- Closes the rod end of a 240 bar cylinder, and guides, seals and wipes a 45 mm chromed rod. It must come out for new seals.
- Datum: the barrel's end face; inward is positive.
- Barrel, 110 mm outside: M95 × 1.5 thread from 0 to 16 mm, then a run-out and a taper, and a 90 mm bore from 22 mm on.
- A 6 mm oil port is centred at 33 mm and must not be closed off. The piston comes as near as 35.5 mm.
- Outside, the rod's eye comes to 8 mm from the datum.
- Pressure on the ring between bore and rod pushes it out with 115 kN.
- Mud and grit on the rod. 300 a year.

Everything that touches the rod has to fit between the eye and the piston. The gland is turned from ductile iron and is 36 mm long: 32 mm inside the barrel and a 4 mm flange outside, which leaves 4 mm to the eye.

From the inside, its 45.4 mm bore holds a guide ring, a 45 × 55 mm rod seal and a wiper, each in its own groove. The rod runs on the guide, not on the iron.

An O-ring groove 23 to 27 mm in seals against the barrel's smooth bore, beyond the thread and its taper. The nose overlaps the port by 2 mm, so it is bevelled by 3 mm to let the oil pass.

About 12.5 mm of thread takes the thrust: 115,000 / (π × 95 × 12.5 × 0.5) = 62 MPa of shear. The flange seats on the barrel's end. Two 8 mm holes on a 76 mm circle take a pin spanner.

The part in CadQuery (millimetres):

```python
"""Gland. Z runs outward from the cylinder's closed end; the brief's datum, the barrel's end face, is at z = 254."""

from math import cos, radians, sin
import cadquery as cq


def polar(r, angle, about=(0, 0)):
    return about[0] + r * cos(radians(angle)), about[1] + r * sin(radians(angle))


def circle_of(pcd, count, start=0):
    return [polar(pcd / 2, start + 360 * k / count) for k in range(count)]


EDGE = 1
BORE = 90
BARREL_D = 110
ROD_D = 45
SLIDE = 0.1
GUIDE_GAP = 0.4
LEAD_IN = 3
FINE, RELIEF, RELIEF_DEEP = 1.5, 3, 1.2  # pitch and run-out of the threads
BARREL_END = 254
GLAND_Z, THREAD_Z, GLAND_END, GLAND_THREAD = 222, 238, 258, 95
GLAND_RING = (85.2, 227, 231)
ROD_GUIDE = (48, 225, 234.7)
ROD_SEAL, WIPER, WIPER_LIP = (55, 238, 246), (53, 250, 254), 48
GLAND_HOLES = circle_of(76, 2)
SPANNER_D = 8


def disc(d, z0, z1):
    """A round disc on the axis, from z0 up to z1."""
    return cq.Workplane("XY", origin=(0, 0, z0)).circle(d / 2).extrude(z1 - z0)


def ring(d, z0, z1):
    """All that lies outside a diameter, from z0 up to z1."""
    return cq.Workplane("XY", origin=(0, 0, z0)).circle(BORE).circle(d / 2).extrude(z1 - z0)


r, thread, bore = (BORE - SLIDE) / 2, GLAND_THREAD / 2, (ROD_D + GUIDE_GAP) / 2
gland = (
    cq.Workplane("XZ")  # its nose is bevelled to let the oil in
    .polyline([
        (bore, GLAND_Z),
        (r - LEAD_IN, GLAND_Z),
        (r, GLAND_Z + LEAD_IN),
        (r, THREAD_Z - EDGE),
        (thread - FINE, THREAD_Z - EDGE),
        (thread, THREAD_Z - EDGE + FINE),
        (thread, BARREL_END),
        (BARREL_D / 2, BARREL_END),
        (BARREL_D / 2, GLAND_END - EDGE),
        (BARREL_D / 2 - EDGE, GLAND_END),
        (bore, GLAND_END),
    ])
    .close()
    .revolve(360, (0, 0, 0), (0, 1, 0))
    .cut(ring(*GLAND_RING))
    .cut(ring(GLAND_THREAD - 2 * RELIEF_DEEP, BARREL_END - RELIEF, BARREL_END))
)
for d, z0, z1 in (ROD_GUIDE, ROD_SEAL, WIPER, (WIPER_LIP, WIPER[2], GLAND_END)):
    gland = gland.cut(disc(d, z0, z1))

spanner_holes = (
    cq.Workplane("XY", origin=(0, 0, GLAND_END))
    .pushPoints(GLAND_HOLES)
    .circle(SPANNER_D / 2)
    .extrude(-SPANNER_D)
)

result = gland.cut(spanner_holes)
```
